When a robot's shoulder overruns, a pin under its swinging link crushes a soft aluminium buffer, and this part stands behind the two buffers, one for each direction. It is fixed to a flat on the column, 65 mm behind the shoulder axis, by four M6 screws 6 mm below the column's top, at 5.5 and 16.5 mm either side of centre. The pin runs at 86 mm radius and touches at 143° from straight ahead. Each buffer's back is 14 mm wide, square to the pin's way and 26 mm ahead of the pin's centre, and needs 3.5 mm to swell on its inner side. Its tail lies flat 90 mm behind the axis, held by an M3 screw 26.5 mm off centre and 4 mm below the column's top. The peak is about 22 kN. The link passes 1 mm above the column's top, a sheet roof lies 14 mm below it, and a cable gland starts 99 mm behind the axis. Yearly need: 1,500.

The buffer must crush straight, so each end of the block is a face at 53° to the seat, square to the pin's way. The face starts 10.5 mm inside the pin's path, which gives the buffer its room to swell. This leaves a waist 51 mm wide between a 68 mm heel and a 70.5 mm rear, with R3 in the corners.

At 22 kN the block is pushed sideways with 18 kN and pulled off its seat with 13 kN. That calls for 42CrMo4 plate, sold quenched and tempered, and class 12.9 screws. The outline is laser cut from 12 mm plate, which fits between roof and link; seat, rear and holes are machined.

The M6 holes run through the full 25 mm depth and leave 2.7 mm of steel above and below. That is the weak section, and its rims may yield locally in a full-speed blow; this is to be tested. Two M3 threads in the rear hold the buffers, so they can be changed with the block in place. Zinc protects it.

The part in CadQuery (millimetres):

```python
"""Stop block. Cut from plate that is sold quenched and tempered, 30 HRC.

The origin lies on the shoulder's axis, 6 mm below the column's top; +y points to the rear and +z up.
"""

import math
import cadquery as cq

J1_LIMIT = 142
OVERTURN = 1
PITCH = {3: 0.5, 4: 0.7, 5: 0.8, 6: 1.0, 8: 1.25, 10: 1.5}
TAP_DRILL = {3: 2.5, 4: 3.3, 5: 4.2, 6: 5.0, 8: 6.8, 10: 8.5}
CLEAR = {3: 3.4, 4: 4.5, 5: 5.5, 6: 6.6, 8: 9.0}
THREAD = dict(foot=20, column=12, bottom=7, box=10, motor=10.5, cap=6, block=12, buffer=7.5, tail=5, gear=10.2, adapter=8.5, carrier=10, ring=8, nut=10, brake=8, tension=9, stud=11, panel=10, pillar=8, cup=9, tool=6, earth=9)  # depths of blind threads


def polar(r, degrees):
    a = math.radians(degrees)
    return r * math.cos(a), r * math.sin(a)


def slope(degrees):
    return math.tan(math.radians(degrees))


BACK_Y = 65
BUFFER_T = 12
STOP_BOLT_X = 86
STOP_NOSE_D = 16
STOP_BLOCK_Y = 90
STOP_BLOCK_HEEL = 34
STOP_BLOCK_ROOT_R = 3
STOP_BLOCK_PITCH = 11
STOP_BLOCK_SCREWS = [(STOP_BLOCK_PITCH * (k - 1.5), 0) for k in range(4)]  # class 12.9, tightened to 10 N m
SHOULDER_BUFFER_W = 14
SHOULDER_BUFFER_L = 18
SHOULDER_BUFFER_T = 8
BUFFER_BULGE = 3.5
BUFFER_SCREW_X = 26.5
BUFFER_RISE = (BUFFER_T - SHOULDER_BUFFER_T) / 2
SHOULDER_BUFFER_SCREWS = [(side * BUFFER_SCREW_X, BUFFER_RISE) for side in (1, -1)]  # as (x, z)


def stop_spot(outward, ahead):
    """A place measured from the stop bolt's axis as its nose touches the buffer: away from J1, and along its way."""
    angle = J1_LIMIT + OVERTURN - 90
    spot = cq.Vector(*polar(STOP_BOLT_X + outward, angle)) + cq.Vector(*polar(ahead, angle + 90))
    return spot.x, spot.y


def stop_anvil(inward, rear=STOP_BLOCK_Y):
    """The stop block's face behind the buffer, square to the stop bolt's way: from so far inside that way out to the block's rear."""
    x, y = stop_spot(-inward, STOP_NOSE_D / 2 + SHOULDER_BUFFER_L)
    return [(x, y), (x + (rear - y) / slope(J1_LIMIT + OVERTURN - 90), rear)]


def stop_block_blank(stock=0):
    """Without its holes, and with so much stock on its seat and rear."""
    root, tip = stop_anvil(SHOULDER_BUFFER_W / 2 + BUFFER_BULGE, STOP_BLOCK_Y + stock)
    half = [(STOP_BLOCK_HEEL, BACK_Y - stock), (STOP_BLOCK_HEEL, BACK_Y + 2), root, tip]
    right, left = (cq.selectors.NearestToPointSelector((side * root[0], root[1], 0)) for side in (1, -1))
    return (
        cq.Workplane("XY")
        .polyline([*half, *((-x, y) for x, y in reversed(half))])
        .close()
        .extrude(BUFFER_T / 2, both=True)
        .edges(right + left)
        .fillet(STOP_BLOCK_ROOT_R)
    )


result = (
    stop_block_blank()
    .faces(">Y")
    .workplane(origin=(0, 0, 0))
    .pushPoints(STOP_BLOCK_SCREWS)
    .hole(CLEAR[6])
    # Blind threads, drilled three pitches deeper.
    .pushPoints(SHOULDER_BUFFER_SCREWS)
    .cboreHole(TAP_DRILL[3], 3, THREAD["tail"], THREAD["tail"] + 3 * PITCH[3])
)
```
